An oven's temperature probes must read its chamber wall without piercing it, because there is vacuum behind. Each probe screws into a boss that is welded to the wall's outside.

Datum: y back from the cabinet's front, x outward from the chamber wall (mm).

- Boss positions: y = 73.5 and 275.5. One design for both.
- Chamber wall: 304 stainless, 4.76 thick, up to 260 °C.
- Probe: M8 nose 10 long, then a 145 long neck whose last 12 is a hexagon.
- The hexagon must be reached in a side column beyond the cabinet wall at x = 118. The column's folded front edge ends at y = 120, and the probe passes the wall in a 20 hole.
- The heater, 3 thick, has a window 20 high and 31 long, centred 4.5 behind the boss position.
- 600 a year.

The front probe decides the shape. Straight out, it would meet the cabinet wall at y = 73.5, in front of the column. Leaning back by 30° it gets there at 73.5 + 118 × tan 30° = 142, and its 20 mm hole clears the folded edge at 120. The rear boss works at the same angle.

So the boss is a length of 15.9 mm round bar, sawn square at the top and at 30° at the foot. It measures 22 mm along its axis. The slanted foot is about 18 mm long and fits the heater's window with room for the weld.

The M8 thread is 12 mm deep for the 10 mm nose. The drill goes on to nearly 18 mm at its point and leaves about 3.6 mm of solid steel above the chamber wall. Heat reaches the probe through metal, and the vacuum wall stays whole. The boss is 304, to match the wall in welding and growth.

The model, in build123d:

```python
"""Sensor boss. Welded on the shelf-carrying wall in the middle of a heater; a Pt100 screws into it.

The origin is where the boss's axis meets the wall. z runs out along that axis, which leans back by 30 degrees from the brief's x.
"""

from build123d import *

COARSE = {3: 0.5, 4: 0.7, 5: 0.8, 6: 1, 8: 1.25}  # pitches
BOSS_D = 15.875
BOSS_L = 22
BOSS_TAP = 12
PROBE_THREAD = (8, 10)
PROBE_TILT = 30
DOWN = (Align.CENTER, Align.CENTER, Align.MAX)
CUT = Mode.SUBTRACT


def drill(places, d, depth=None):
    """Cuts holes along each place's z: through, or down to depth."""
    with Locations(*places):
        Cylinder(d / 2, depth or 200, align=DOWN if depth else Align.CENTER, mode=CUT)


def blind(places, d, depth):
    """Cuts holes that end in the drill's point."""
    drill(places, d, depth)
    with Locations(*places), Locations((0, 0, -depth)):
        Cone(0, d / 2, 0.3 * d, align=DOWN, mode=CUT)


size, top = PROBE_THREAD[0], [(0, 0, BOSS_L)]
with BuildPart() as boss:
    with Locations(*top):
        Cylinder(BOSS_D / 2, BOSS_L + BOSS_D, align=DOWN)
    split(bisect_by=Plane.XY.rotated((PROBE_TILT, 0, 0)))
    blind(top, 6.8, BOSS_TAP + 3 * COARSE[size])
    drill(top, size, BOSS_TAP)

result = boss.part
```
